Please design the floor and foot of a honey drum. Heights are from the bench, radii from the drum's axis.

- Shell: a 0.6 mm stainless tube, 174.4 mm inside radius, slides over your part. From 43.5 mm height its lower edge is rolled inward through 50°, at 3.2 mm inside radius, under a shoulder that you provide. It is then welded all round.
- Foot bearing: a welded socket with a 25 mm flange and a 9.8 mm spigot sits on the axis at 86 mm height. It brings down about 100 N.
- Outlet: a 38 mm bore through the wall, centred at 77 mm. Its nut reaches in to 159 mm radius and down to 49 mm height.

At least 6 kg of honey (1.42 kg/l) must fit below 107 mm, and run toward the wall. The drum stands on this part, loaded to 16 kg, and must not scratch the bench. Honey is acid; the part is washed hot. We build 3,000 drums a year, one base each.

Floor, shoulder and foot can be one piece, which leaves no seam under the honey except the welds at the shell and the socket. I spin it from a 0.8 mm disc of stainless 304; pressing its undercut and curl would take several tools, which are hard to pay for with 3,000 a year. The neck under the shoulder is an undercut, so the mandrel is split.

The middle is a flat of 22 mm radius at 86 mm height, with a 10 mm hole for the spigot. From there a cone falls at 18° to 49 mm height at 135 mm radius. A gutter then slopes gently on to the wall and passes at least 1.5 mm under the outlet's nut. This leaves 4.75 litres, or 6.7 kg, below 107 mm.

Below the shoulder the wall necks in to give the shell's edge its place, then flares by 4° to a foot of almost the drum's full diameter. The bottom edge is curled inward through 200° at 2.4 mm radius, so the drum stands on a smooth round bead.

The model, in FreeCAD:

```python
"""Base."""

from math import acos, atan2, cos, degrees, hypot, radians, sin, tan
import FreeCAD as App
import Part
from FreeCAD import Vector

DRUM_R = 175
WALL = 0.6
JOINT_Z = 43.5
TUCK_R = 3.2
TUCK = 50
INSIDE_R = DRUM_R - WALL
BASE_T, NECK_R, BAND_FLARE, FOOT_R, FOOT_CURL = 0.8, 2.4, 4, 2.4, 200
FLOOR_Z, FLOOR_FLAT_R, GUTTER, SPIGOT_D = 86, 22, (135, 49), 10  # a cone inside a shallow gutter keeps the honey of one load, 6 kg, below the foot bearing's mouth at 107 mm


def polar(centre, r, angle):
    """The point at a radius and an angle about a centre."""
    return centre[0] + r * cos(radians(angle)), centre[1] + r * sin(radians(angle))


def bend_centre(corner, r, a0, a1):
    """The centre of the bend that rounds a corner between two outward normals."""
    return polar(corner, -r / cos(radians(a1 - a0) / 2), (a0 + a1) / 2)


def base_bends(curl=FOOT_CURL):
    """The bends of the outside of the base: cone, gutter, shoulder, neck and curled foot.

    Each is a centre, a radius (negative for a hollow bend) and the outward normals at its ends.
    """
    centre = (INSIDE_R - TUCK_R, JOINT_Z)
    reach = (GUTTER[0] - centre[0], GUTTER[1] - centre[1])
    start = degrees(atan2(reach[1], reach[0]) - acos(TUCK_R / hypot(*reach)))
    cone = 90 - degrees(atan2(FLOOR_Z - GUTTER[1], GUTTER[0] - FLOOR_FLAT_R))
    neck = polar(centre, TUCK_R + NECK_R, -TUCK)
    neck_end = polar(neck, -NECK_R, BAND_FLARE)
    drop = neck_end[1] - FOOT_R * (1 + sin(radians(BAND_FLARE)))
    band_end = (neck_end[0] + drop * tan(radians(BAND_FLARE)), neck_end[1] - drop)
    foot = polar(band_end, -FOOT_R, BAND_FLARE)
    return [
        (bend_centre((FLOOR_FLAT_R, FLOOR_Z), TUCK_R, 90, cone), TUCK_R, 90, cone),
        (bend_centre(GUTTER, -TUCK_R, cone, start), -TUCK_R, cone, start),
        (centre, TUCK_R, start, -TUCK),
        (neck, -NECK_R, -TUCK, BAND_FLARE),
        (foot, FOOT_R, BAND_FLARE, BAND_FLARE - curl),
    ]


def sheet_section(bends, t):
    """The section of a sheet that lies on the inner side of a line."""
    inside = [(centre, r - t, a1, a0) for centre, r, a0, a1 in reversed(bends)]
    first = Vector(SPIGOT_D / 2, 0, FLOOR_Z)
    last = Vector(SPIGOT_D / 2, 0, FLOOR_Z - t)
    edges = []
    point = first
    for centre, r, a0, a1 in bends + inside:
        if a0 != -TUCK:  # shoulder and neck meet without a straight between them
            x, z = polar(centre, r, a0)
            start = Vector(x, 0, z)
            edges.append(Part.LineSegment(point, start).toShape())
            point = start
        x, z = polar(centre, r, (a0 + a1) / 2)
        middle = Vector(x, 0, z)
        x, z = polar(centre, r, a1)
        end = Vector(x, 0, z)
        edges.append(Part.Arc(point, middle, end).toShape())
        point = end
    edges.append(Part.LineSegment(point, last).toShape())
    edges.append(Part.LineSegment(last, first).toShape())
    return Part.Face(Part.Wire(edges))


result = sheet_section(base_bends(), BASE_T).revolve(Vector(0, 0, 0), Vector(0, 0, 1), 360)
Part.show(result)
```
